Buoyancy high in the handle helps a pool cleaner to right itself under water. Each upper corner of the handle has a chamber for a float. Origin: handle pivot at mid-machine; x outward, z up.

- Grip screw heads reach to x 107.5 on the inner side. The closing shell's ribs stand at x 178.1.
- Chamber floor at z 191, roof at z 270. The inner lower corner is cut off from (x, z) = (128, 191) to (105, 228).
- Half width 18 at the floor, growing to 28 at z 207.
- Two screw wells, up to 16.6 across, pass through at y ±36, z 245.
- At least 2 N of lift, at depths to 3 m, year after year.
- The float goes in from the outer side before the shell closes it in, with no fixings.
- Needed: 40,000 a year.

Lift comes from volume, so the block fills what the chamber leaves free. It runs from x 109, clear of the screw heads, to x 178, where the shell's ribs hold it with 0.1 mm to spare. It is 55 mm wide, which just passes between the two screw wells. Its lower corners follow the chamber's sloping walls.

That leaves about 69 x 55 x 77 mm less the corners, some 0.26 litres: roughly 2.6 N before its own small weight, against the 2 N asked.

Closed-cell foam keeps the water out at 3 m and can't fill through a leak as a hollow float can. It must be a stiff one, such as expanded polypropylene of 60 g/l, which weighs about 0.15 N here and leaves 2.4 N. The 0.3 bar at 3 m could squeeze a soft foam by up to 22%, and 2.0 N less its weight would miss the need. It is foamed in a two-plate mould, because the sloping corners would take several cuts from sheet. The sides have a slight draft, and the block pushes in from the outer side.

The model, in build123d:

```python
"""Handle float."""

import math
from build123d import *

WALL = 2.6
DRAFT = 1.0
CUT, KEEP = Mode.SUBTRACT, Mode.INTERSECT
YZ = Plane.YZ
XZ = Plane.XZ
HANDLE_SIDE = [(17.5, -17.5, 17), (16.5, 183, 25), (55, 246, 16), (37, 270, 16), (0, 273, 200)]  # (y, z)
HANDLE_INNER = [(207.5, -30), (207.5, 80, 300), (203.6, 122, 100), (188, 185, 46), (127, 188, 12), (102, 227, 8), (102, 290)]
FLOAT_X = 178


def both(half):
    """The whole of an outline that is symmetric about its first coordinate."""
    return list(half) + [(-p[0], *p[1:]) for p in reversed(half) if p[0]]


def outline(corners, grow=0.0):
    """A closed wire through corners (u, v) or (u, v, radius), moved outward by grow."""
    points = [Vector(*c[:2]) for c in corners]
    turn = math.copysign(1, sum(a.cross(b).Z for a, b in zip(points, points[1:] + points[:1])))
    ends = []
    for k, (p, c) in enumerate(zip(points, corners)):
        a, b = (p - points[k - 1]).normalized(), (points[(k + 1) % len(points)] - p).normalized()
        bend = math.atan2(a.cross(b).Z, a.dot(b))
        if abs(bend) < 1e-6:
            continue
        out = Vector(a.Y + b.Y, -a.X - b.X).normalized() * turn
        p, convex = p + out * (grow / math.cos(bend / 2)), math.copysign(1, bend * turn)
        r = max(c[2] + convex * grow, 0.4) if len(c) > 2 else 0
        reach = r * math.tan(abs(bend) / 2)
        ends.append((p - a * reach, p - out * (convex * r * (1 / math.cos(bend / 2) - 1)), p + b * reach, r, b))
    edges = []
    for (start, middle, end, r, way), following in zip(ends, ends[1:] + ends[:1]):
        assert (following[0] - end).dot(way) > 0, f"the radii overlap at {middle}"
        if r:
            edges.append(Edge.make_three_point_arc(start, middle, end))
        edges.append(Edge.make_line(end, following[0]))
    return Wire(edges)


def prism(plane, corners, start, end, grow=0.0, draft=0.0):
    """An outline drawn out along the plane's normal; it narrows from start to end by the draft."""
    first = plane.offset(start) * outline(corners, grow)
    if not draft:
        return Solid.extrude(Face(first), plane.z_dir * (end - start))
    return Solid.make_loft([first, plane.offset(end) * outline(corners, grow - abs(end - start) * slope(draft))], ruled=True)


def slope(degrees):
    return math.tan(math.radians(degrees))


def oblong(length, width, radius=0.0, at=(0, 0)):
    """The corners of a rectangle."""
    return [(at[0] + i * length / 2, at[1] + j * width / 2, *[radius][:bool(radius)]) for i, j in ((1, 1), (-1, 1), (-1, -1), (1, -1))]


def outside_of(line, grow=0.0):
    """All of the handle that lies further out than a line of (x, z)."""
    return prism(XZ, [*line, (300, line[-1][1]), (300, line[0][1])], -80, 80, grow)


with BuildPart() as foam:
    add(prism(YZ, both(HANDLE_SIDE), FLOAT_X, 109, -WALL - 0.2, 0.7))
    add(prism(YZ, oblong(55, 90, 3, (0, 238)), FLOAT_X, 108, draft=DRAFT), mode=KEEP)
    add(outside_of(HANDLE_INNER, -WALL + 0.2), mode=KEEP)
    add(outside_of([(186, 180), (186, 245), (174, 280)]), mode=CUT)

result = foam.part
```
